Each corner of a floating robot has an arm with a thruster below it and, on top, a float that also keeps a speed controller dry. Design that float. Datum is the centre of the arm's top face; the sea stands 53 mm above it.

The arm has an 18 mm centre hole and four M5 screws from below on an 88 mm circle, one of them toward the hull. They also hold the thruster, which pushes 37 N, 56 mm below. Its 4 mm lead comes up the centre through an M12 × 1.5 gland. The supply enters from the hull side, 26 mm up, through another. The controller is 34 × 16 × 14 mm, its corners rounded to 1.5, with M3 ears 42 apart on a line 5 mm off its middle. A cap closes the top: 68 mm spigot, 8 long, with an O-ring, then an M64 × 2 thread down to 20 mm. Displace at least 0.5 litre below the waterline, within 150 mm diameter. 120 a year.

Thick walls of a plastic lighter than water make float and housing in one, with no seam. So it is turned from HDPE rod, 130 mm across and 56 high, and displaces 0.63 litre below the waterline.

The dry room is 62 mm wide under the cap's thread, just enough for the controller to lie beside the centre gland. Its floor is 14 mm thick, so the M3 holes end blind, with 3 mm left.

HDPE creeps under a screw's pull, so the M5 screws hold in steel inserts, set in 7.2 mm holes 15 deep. They stand 9 mm outside the dry room. A pilot of 17.7 mm, 4 long, centres the pod in the arm. On the hull side a 22 mm spot face, 63.5 from the axis, gives the supply's gland a flat seat on the round wall. The sides taper to 108 mm at the base and 88 at the top.

The model, in build123d:

```python
"""Pod. A float with a dry room for the speed controller; its gland faces +y. The arm's top face lies on z = 122."""

from math import cos, radians, sin, tan
from build123d import *

POD_D = 130
POD_Z = 122
POD_TOP = 178
POD_BASE, POD_NECK, POD_BAND = 108, 88, (135, 160)
CAP_SPIGOT = 68
CAP_SPIGOT_L = 8
CAP_THREAD = 64
CAP_PITCH = 2
POD_FLOOR, POD_THREAD_L, POD_PCD, POD_GLAND_Z, POD_GLAND_SEAT, POD_GLAND_THREAD = 136, 22, 88, 148, 63.5, 17
INSERT_HOLE = 7.2
INSERT_DEEP = 15
POD_PILOT = (17.7, 4)
CONTROLLER_EARS = [(-21, -13), (21, -13)]
ARM_GLAND_HOLE = 22
FLOOR_THREAD = (3, 8.5, 10)
TAP_DRILL = {3: 2.5, 4: 3.3, 5: 4.2, 6: 5, 12: 10.5}
UP = (Align.CENTER, Align.CENTER, Align.MIN)
DOWN = (Align.CENTER, Align.CENTER, Align.MAX)


def lathe(*profile):
    """Half section of a turned piece, as radius and height."""
    with BuildSketch(Plane.XZ) as half:
        Polygon(*profile, align=None)
    return half.sketch


def drilled_hole(d, deep, flat=False):
    """A blind hole, down from z = 0, with the drill's point unless its floor is flat."""
    with BuildPart() as hole:
        revolve(lathe((0, 0), (d / 2, 0), (d / 2, -deep), (0, -deep - (not flat) * d / 2 * tan(radians(31)))), Axis.Z)
    return hole.part


def tapped(size, thread, drilled, flat=False):
    with BuildPart() as hole:
        add(drilled_hole(TAP_DRILL[size], drilled, flat))
        Cylinder(size / 2, thread, align=DOWN)
    return hole.part


def at(origin, z=(0, 0, 1), x=None):
    """The place at origin whose own z and x point those ways."""
    return Plane(origin=origin, z_dir=z, x_dir=x).location


def around(count, diameter, start=0):
    return [(diameter / 2 * cos(radians(start + 360 * k / count)), diameter / 2 * sin(radians(start + 360 * k / count))) for k in range(count)]


def pod_lines():
    """Outside and bore of a pod, each from the top down."""
    pilot, tip = POD_PILOT[0] / 2, POD_Z - POD_PILOT[1]
    outside = [(POD_NECK / 2, POD_TOP), (POD_D / 2, POD_BAND[1]), (POD_D / 2, POD_BAND[0]), (POD_BASE / 2, POD_Z), (pilot, POD_Z), (pilot, tip + 0.8), (pilot - 0.8, tip)]
    r, seat = CAP_SPIGOT / 2, POD_TOP - CAP_SPIGOT_L - 0.5
    core = (CAP_THREAD - CAP_PITCH) / 2
    return outside, [(r + 0.6, POD_TOP), (r, POD_TOP - 1.5), (r, seat), (core, seat), (core, POD_FLOOR)]


outside, bore = pod_lines()
with BuildPart() as pod:
    revolve(lathe(*outside, (0, POD_Z - POD_PILOT[1]), (0, POD_FLOOR), *bore[::-1]), Axis.Z)
    with Locations((0, 0, POD_TOP)):
        Hole(CAP_THREAD / 2, POD_THREAD_L)
        Hole(12 / 2)  # M12 x 1.5, for the gland of the motor's lead
    with Locations(*[at((x, y, POD_Z), (0, 0, -1)) for x, y in around(4, POD_PCD)]):
        add(drilled_hole(INSERT_HOLE, INSERT_DEEP), mode=Mode.SUBTRACT)
    with Locations(*[(x, y, POD_FLOOR) for x, y in CONTROLLER_EARS]):
        add(tapped(*FLOOR_THREAD), mode=Mode.SUBTRACT)
    with Locations(at((0, POD_GLAND_SEAT, POD_GLAND_Z), (0, 1, 0))):
        Cylinder(ARM_GLAND_HOLE / 2, POD_D, align=UP, mode=Mode.SUBTRACT)
        Cylinder(12 / 2, POD_GLAND_THREAD, align=DOWN, mode=Mode.SUBTRACT)  # M12 x 1.5
        Cylinder(TAP_DRILL[12] / 2, POD_GLAND_SEAT, align=DOWN, mode=Mode.SUBTRACT)

result = pod.part
```
